- End wall of a flooded side housing on a crawler. One piece must serve at the left front and, turned round, at the right rear.
- Datum for the front place: x to the rear, y outward, z up. Its inner face stands at x 76.
- Floor: top at z 273. Hull wall: outer face at y 175.
- Housing side: inner face at y 327 up to a crease at z 342. From there its edge runs back and inward to x 323, y 257, z 502.
- Above the crease the housing is open toward the robot's middle, inside y 225.
- At the front, the 11 mm supply cable crosses over the wall at y 203, with its middle at z 338.
- At the front, two 12 mm lugs are welded on at y 246 and 294, from z 272 to 338. If the lift jams they pull 16 kN forward and 6 kN down together.
- Two per robot, 80 a year.

The end has to stand upright up to the crease and then lean back along the side's sloping edge. Two plates would need a weld just above the lugs. I fold one 5 mm S235 sheet instead, by 57 degrees at z 342.

The lugs are 66 mm high on a wall of 69. Their pull therefore goes in next to the floor's weld below and the fold above, and little of it lands on the unsupported middle of the sheet.

Above the fold the sheet narrows from 102 mm to 32 mm, following the housing side, and stops at y 225. Its edges stop short so that the side sheet covers them, which leaves an outside corner that is easy to weld and grind. Inside y 215 the wall is only cut up to z 328, so the supply cable passes about 4 mm above it.

I put no holes in it. Without them the same blank, bent the same way, fits both places.

CAD program (CadQuery, mm):

```python
"""Housing end left, in its front place. Outward is -y here, so the brief's y values are negative."""

import math
import cadquery as cq

HULL_IN = 170
HULL_T = 5
HULL_OUT = HULL_IN + HULL_T
HOUSING_T, HOUSING_END_T, HOUSING_Y, HOUSING_LOW, HOUSING_CREASE, HOUSING_TOP, HOUSING_TOP_Y = 4, 5, 327, 269, 342, 502, 257
HOUSING_MID, HOUSING_HALF, HOUSING_TOP_HALF, HOUSING_FACET_IN, HOUSING_LIP_IN = 423, 347, 100, 225, 215
HOUSING_BASE = HOUSING_LOW + HOUSING_T


def lap(over, under, t_over, t_under):
    """At a welded corner: how far one sheet runs on to cover the other's edge, and how far that one stops short."""
    cos = over.normalized().dot(under.normalized())
    run_on = (t_under - t_over * cos) / math.sqrt(1 - cos * cos)
    return run_on, -run_on * cos


wall_x = HOUSING_MID - HOUSING_HALF
run = HOUSING_HALF - HOUSING_TOP_HALF
rise = HOUSING_TOP - HOUSING_CREASE
length = math.hypot(run, rise)  # of the facet, up its slope

slope_normal = cq.Vector(0, -rise, HOUSING_Y - HOUSING_TOP_Y)
facet_normal = cq.Vector(-rise, 0, run)
HOUSING_LAP = lap(slope_normal, facet_normal, HOUSING_T, HOUSING_END_T)

# the bend between wall and facet
radius = HOUSING_END_T
angle = math.acos(rise / length)
setback = radius * math.tan(angle / 2)
bend_z = HOUSING_CREASE - setback

# the facet's outer edge, which stops short under the slope sheet
taper = (HOUSING_Y - HOUSING_TOP_Y) / length


def edge_y(u):
    return -(HOUSING_Y - taper * u + HOUSING_LAP[1] * math.hypot(1, taper))


def on_bend(r, a):
    return wall_x + radius - r * math.cos(a), bend_z + r * math.sin(a)


# the slanted inner edge of the wall ends at the bend
wall_in = HOUSING_FACET_IN - setback * (HOUSING_FACET_IN - HOUSING_LIP_IN) / (HOUSING_CREASE - 328)

wall = (
    cq.Workplane("YZ", origin=(wall_x, 0, 0))
    .polyline([
        (-HULL_OUT, HOUSING_BASE),
        (-HOUSING_Y, HOUSING_BASE),
        (-HOUSING_Y, bend_z),
        (-wall_in, bend_z),
        (-HOUSING_LIP_IN, 328),
        (-HULL_OUT, 328),
    ])
    .close()
    .extrude(-HOUSING_END_T)
)

facet = (
    cq.Workplane(cq.Plane(origin=(wall_x, 0, HOUSING_CREASE), xDir=(run, 0, rise), normal=facet_normal))
    .polyline([
        (setback, -HOUSING_FACET_IN),
        (setback, edge_y(setback)),
        (length, edge_y(length)),
        (length, -HOUSING_FACET_IN),
    ])
    .close()
    .extrude(HOUSING_END_T)
)

bend = (
    cq.Workplane("XZ", origin=(0, -HOUSING_FACET_IN, 0))
    .moveTo(*on_bend(radius, 0))
    .lineTo(*on_bend(radius + HOUSING_END_T, 0))
    .threePointArc(on_bend(radius + HOUSING_END_T, angle / 2), on_bend(radius + HOUSING_END_T, angle))
    .lineTo(*on_bend(radius, angle))
    .threePointArc(on_bend(radius, angle / 2), on_bend(radius, 0))
    .close()
    .extrude(-edge_y(setback) - HOUSING_FACET_IN)
)

result = wall.union(bend).union(facet).clean()
```
